- Carries three racing pedals and the driver's heels, and slides to suit the driver's legs.
- It hangs between two upright plates, 394 mm apart inside. Each has level slots 9 mm wide, in rows 25 mm apart. From the front end of the front slot (datum), slot centres run from 0 to 93 mm and from 123 to 210 mm.
- M8 hand levers come through the slots from outside and must be worked with one hand.
- Pedal feet are 60 x 150 mm, with four M5 threads underneath on 44 x 100 mm. Pedals stand at the middle, 120 mm to one side and 113 mm to the other, each with 50 mm of adjustment of its own.
- Load: 800 N forward on the brake, about 180 mm above the tray.
- Shoes, dust, indoors. 40 a year.

A stamp on the brake tries to tip the tray: 800 N about 0.2 m above the levers is 160 N m. Two levers a side, 117 mm apart, turn that into some 0.7 kN on each, which the slots' edges carry. The same spacing uses the full 87 mm of travel that the slots allow.

The tray is 6 mm 5052-H32, laser cut and folded. Sides 40 mm deep stiffen it and take pressed-in M8 nuts, so nobody has to hold a spanner inside. It is 393.2 mm wide, which leaves 0.4 mm a side to slide; the levers draw that in.

Twelve slots, 5.5 mm wide, let each pedal move 50 mm by itself. Behind the pedals the floor runs on for the heels and narrows to 276 mm. The front edge is folded down at 45°, which stiffens it.

The part in OpenSCAD (millimetres):

```openscad
/*
Pedal tray. Forward is -y. The brief's datum, the centre of the front slot's front end, lies at y = -1038 with the tray as drawn.
Heights below are the machine's; the finished solid has z = 0 at the underside of its floor, which is z = 852 there.
*/

$fn = 96;

BEND_RADIUS = 9;  // inside
CLEAR = 5.5;  // clearance holes, M5
CLINCH_HOLE = 10.5;  // M8
SLIDE_PLAY = 0.4;
CHEEK_X = 202;
CHEEK_T = 5;
PEDAL_TRAY_Z = 858;
PEDAL_TRAY_T = 6;
PEDAL_LEVER_Y = [-962, -845];
PEDAL_LEVER_Z = 836;
PEDAL_Y = -850;
PEDAL_HOLES = [[-22, -55], [22, -55], [-22, 45], [22, 45]];
PEDALS = [-120, 0, 113];  // x of the throttle, brake and clutch pedals

PEDAL_TRAY_X = CHEEK_X - CHEEK_T - SLIDE_PLAY;

half = PEDAL_TRAY_X;
front = -1068;
side_end = -790;
heel = -620;

underside = PEDAL_TRAY_Z - PEDAL_TRAY_T;
outer_radius = BEND_RADIUS + PEDAL_TRAY_T;
lip_angle = 45;
lip_setback = outer_radius * tan(lip_angle / 2);
flat_x = half - outer_radius;  // where the side bends begin
flat_y = front + lip_setback;  // where the lip's bend begins
side_drop = underside - (PEDAL_LEVER_Z - 18);
eps = 0.5;

// The points, and their mirror images in the opposite order: half an outline gives the whole.
function both(points) =
    concat(points, [for (i = [len(points) - 1 : -1 : 0]) [-points[i].x, points[i].y]]);

function arc(r, angles) = [for (a = angles) [r * sin(a), r * cos(a) - BEND_RADIUS]];

// Section of a downward bend that begins at x = 0, with a straight run after it.
module bend_section(angle, run) {
    steps = ceil($fn * angle / 360);
    outer = arc(outer_radius, [for (i = [0 : steps]) angle * i / steps]);
    inner = arc(BEND_RADIUS, [for (i = [steps : -1 : 0]) angle * i / steps]);
    onward = run * [cos(angle), -sin(angle)];
    polygon(concat(
        [[-eps, 0], [-eps, PEDAL_TRAY_T]],
        outer,
        [outer[steps] + onward, inner[0] + onward],
        inner
    ));
}

module slot(length, width) {
    hull()
        for (y = [-length / 2, length / 2])
            translate([0, y]) circle(d = width);
}

module tray_floor() {
    linear_extrude(PEDAL_TRAY_T)
        difference() {
            intersection() {
                polygon(both([[half, front], [half, side_end + 15], [138, heel]]));
                translate([-flat_x, flat_y])
                    square([2 * flat_x, heel - flat_y + eps]);
            }
            for (x = PEDALS, hole = PEDAL_HOLES)
                translate([x + hole.x, PEDAL_Y + hole.y]) slot(50, CLEAR);
        }
}

module side() {
    translate([flat_x, side_end, 0])
        rotate([90, 0, 0])
            linear_extrude(side_end - (front + 10))
                bend_section(90, side_drop - BEND_RADIUS);
}

module lip() {
    translate([0, flat_y, 0])
        rotate([90, 0, -90])
            linear_extrude(2 * flat_x, center = true)
                bend_section(lip_angle, eps);
    translate([0, front, PEDAL_TRAY_T])
        rotate([lip_angle, 0, 0])
            translate([0, 0, -PEDAL_TRAY_T])
                linear_extrude(PEDAL_TRAY_T)
                    polygon(both([[half - 10, -lip_setback], [half - 10, -24], [half - 20, -36]]));
}

module pedal_tray() {
    difference() {
        union() {
            tray_floor();
            side();
            mirror([1, 0, 0]) side();
            lip();
        }
        for (y = PEDAL_LEVER_Y)
            translate([0, y, PEDAL_LEVER_Z - underside])
                rotate([0, 90, 0])
                    cylinder(d = CLINCH_HOLE, h = 2 * (half + eps), center = true);
    }
}

pedal_tray();
```
